We need the flexing toothed cup of a strain wave reducer, ratio 80. Depths run from its mounting face toward its open mouth.

- Output ring: 14 mm spigot, 3 mm long, which also centres a 1 mm washer inside the cup; eight M5 screws on a 24 mm circle, first at 22.5°; four 3 mm pins on a 19 mm circle, first at 45°.
- Flexible bearing: 49.06 mm outside, 7.2 mm wide, centred at 19.9 mm. It pushes the wall out 0.33 mm at two opposite places and lets it in as much between.
- Fixed gear: 162 teeth, 51.28 mm across their tips, from 15 to 24.5 mm deep. The cup must slide in while round.
- Room round the closed end: 51 mm.

Torque is 74 Nm at every start and 121 Nm in rare shocks; the bearing's oval turns at up to 6,500 rpm. It runs in grease. Our finest gear cutter is module 0.3, involute. Make 3,000 a year.

The wall bends twice per input turn, so everything follows from fatigue. The steel is 42CrMo4, bought as a tempered slug at 38 to 42 HRC, because a later quench would warp the wall. Bore and tips are turned first, the wall is thinned on a plug, and 160 teeth are hobbed.

The wall is 0.3 mm. The diaphragm thins from 0.35 mm at the boss to 0.2 mm at 40 mm across, where 74 Nm gives 74,000 / (2π x 20² x 0.2) = 147 N/mm² of shear. Radii of 1.2 mm at the boss and 1 mm inside the corner ease the bending.

Module 0.3 alone would put the roots inside the bearing's 49.06 mm, so the teeth are shifted out by 4.6 modules. The tips measure 51.24 mm, 0.02 mm a side inside the fixed gear. Since the cup opens like a cone, the teeth are tapered and crowned, 51.06 mm at the mouth.

The 14 mm bore leaves 1 mm beside the pin holes. A chamfer to 49.4 mm leads the bearing in.

The model, in CadQuery:

```python
"""Flexspline. The thin cup with its toothed mouth, diaphragm and boss

z = 0 is the mounting face, and the open mouth is below it, at z = -24.5. The tooth functions count depth from the mouth.
"""

import cadquery as cq
from math import acos, cos, degrees, pi, radians, sin, tan

LEAD = 0.5  # lead-in chamfers
EDGE = 0.3  # broken edges
MOUTH = 0.2  # chamfer at the mouth of a hole
CUP_TEETH = 160
MODULE, PRESSURE_ANGLE, SHIFT = 0.3, 20, 4.6
TOOTH_EXTRA, FILLET_H = 0.1, 0.2  # a thin-toothed hob leaves the teeth so much thicker, and a root fillet so high
TAPER, CROWN = 0.08, 0.003  # of shift, by the distance from the balls and by its square
CUP_TIP_D, MOUTH_TIP_D = 51.24, 51.06  # from the balls inward, and at the mouth
OUTPUT_H, OUTPUT_ANGLE = 16.5, -7
CUP_CIRCLE = 24
CUP_SCREWS = 8
DOWEL_CIRCLE = 19
DOWELS = 4
DOWEL_D = 3
CUP_BORE = 14  # H7
CUP_L, CUP_ID, CUP_WALL = 24.5, 49.06, 0.3
BOSS_D, BOSS_T = 32, 2
DIAPHRAGM_ROOT_T, DIAPHRAGM_T, THIN_D = 0.35, 0.2, 40
CUP_CORNER_R, BOSS_R = 1, 1.2
CUP_MOUTH_D = 49.4  # lead-in for the flexible bearing
CUP_TEETH_W, CUP_RAMP = 9, 2
CUP_HOLE_D = 5.3
CAM_Z = 5.5
CAM_W = 7.2
Z_FACE = 45.5
Z_OUTPUT = Z_FACE - OUTPUT_H
Z_BALLS = CAM_Z + CAM_W / 2
BALLS_IN = Z_BALLS - (Z_OUTPUT - CUP_L)  # from the cup's mouth


def polar(r, angle):
    return r * cos(radians(angle)), r * sin(radians(angle))


def angles(count, first=0):
    return [first + 360 * k / count for k in range(count)]


def spots(circle, count, first=0):
    """The centres of a hole circle."""
    return [polar(circle / 2, a) for a in angles(count, first)]


CUP_SCREW_SPOTS = spots(CUP_CIRCLE, CUP_SCREWS, 180 / CUP_SCREWS)
DOWEL_SPOTS = spots(DOWEL_CIRCLE, DOWELS, 180 / DOWELS)


def half_section(corners):
    """A sketch to revolve about z, from corners (diameter, z). A third number chamfers the corner, or rounds it if negative."""
    points = [(c[0] / 2, c[1]) for c in corners]
    section = cq.Sketch().polygon(points + points[:1])
    for d, z, size in (c for c in corners if len(c) == 3):
        section.reset().vertices(cq.selectors.NearestToPointSelector((d / 2, z, 0)))
        if size > 0:
            section.chamfer(size)
        else:
            section.fillet(-size)
    return section.reset()


def shift_at(depth):
    """The profile shift of the cup's teeth, so far in from its mouth."""
    return SHIFT + TAPER * (depth - BALLS_IN) - CROWN * (depth - BALLS_IN) ** 2


def tooth_thickness(d, shift):
    """Of a cup tooth, on that diameter."""
    hob = radians(PRESSURE_ANGLE)
    here = acos(MODULE * CUP_TEETH * cos(hob) / d)
    return d * ((pi / 2 + 2 * shift * tan(hob) + TOOTH_EXTRA / MODULE) / CUP_TEETH + tan(hob) - hob - tan(here) + here)


def cup_gap(depth):
    """The outline of the gap between two cup teeth, so far in from the mouth: involute flanks and the root fillet."""
    shift = shift_at(depth)
    root = MODULE * (CUP_TEETH / 2 + shift - 1.25)
    radii = [root + FILLET_H, root + 1.5 * MODULE, root + 2.4 * MODULE]
    left, right = [[polar(r, side * (180 / CUP_TEETH - degrees(tooth_thickness(2 * r, shift) / (2 * r)))) for r in radii] for side in (1, -1)]
    return (
        cq.Workplane("XY", origin=(0, 0, depth - CUP_L))
        .moveTo(*left[0])
        .threePointArc(left[1], left[2])
        .lineTo(*right[2])
        .threePointArc(right[1], right[0])
        .bezier([(2 * root - left[0][0], 0), left[0]], includeCurrent=True)
        .close()
        .val()
    )


def diaphragm():
    """Corners of the cup's closed end, outside, from the boss to the wall."""
    web = DIAPHRAGM_T - BOSS_T
    return [(BOSS_D, 0, EDGE), (BOSS_D, DIAPHRAGM_ROOT_T - BOSS_T, -BOSS_R), (THIN_D, web), (CUP_ID + 2 * CUP_WALL, web, -(CUP_CORNER_R + DIAPHRAGM_T))]


teeth_top = CUP_TEETH_W - CUP_L
# one tooth gap, tapered and crowned
gap = cq.Solid.makeLoft([cup_gap(depth) for depth in (0, BALLS_IN, CUP_TEETH_W + CUP_RAMP)])
# a tooth stands at 7 degrees, on the long axis of the bearing's oval as the unit is drawn
gaps = cq.Workplane("XY").newObject(
    [gap.rotate((0, 0, 0), (0, 0, 1), a) for a in angles(CUP_TEETH, 180 / CUP_TEETH - OUTPUT_ANGLE)]
)

cup = (
    cq.Workplane("XZ")
    .placeSketch(half_section([
        (CUP_BORE, 0, LEAD), (CUP_BORE, -BOSS_T), (CUP_ID, -BOSS_T, -CUP_CORNER_R), (CUP_ID, LEAD - CUP_L), (CUP_MOUTH_D, -CUP_L),
        (MOUTH_TIP_D, -CUP_L, EDGE), (CUP_TIP_D, BALLS_IN - CUP_L), (CUP_TIP_D, teeth_top),
        (CUP_ID + 2 * CUP_WALL, teeth_top + CUP_RAMP), *diaphragm()[::-1]]))
    .revolve(360, (0, 0, 0), (0, 1, 0))
    .copyWorkplane(cq.Workplane("XY"))
    .pushPoints(CUP_SCREW_SPOTS)
    .hole(CUP_HOLE_D, BOSS_T)
    .pushPoints(DOWEL_SPOTS)
    .cskHole(DOWEL_D, DOWEL_D + 2 * MOUTH, 90, BOSS_T)
    .cut(gaps)
)

result = cup
```
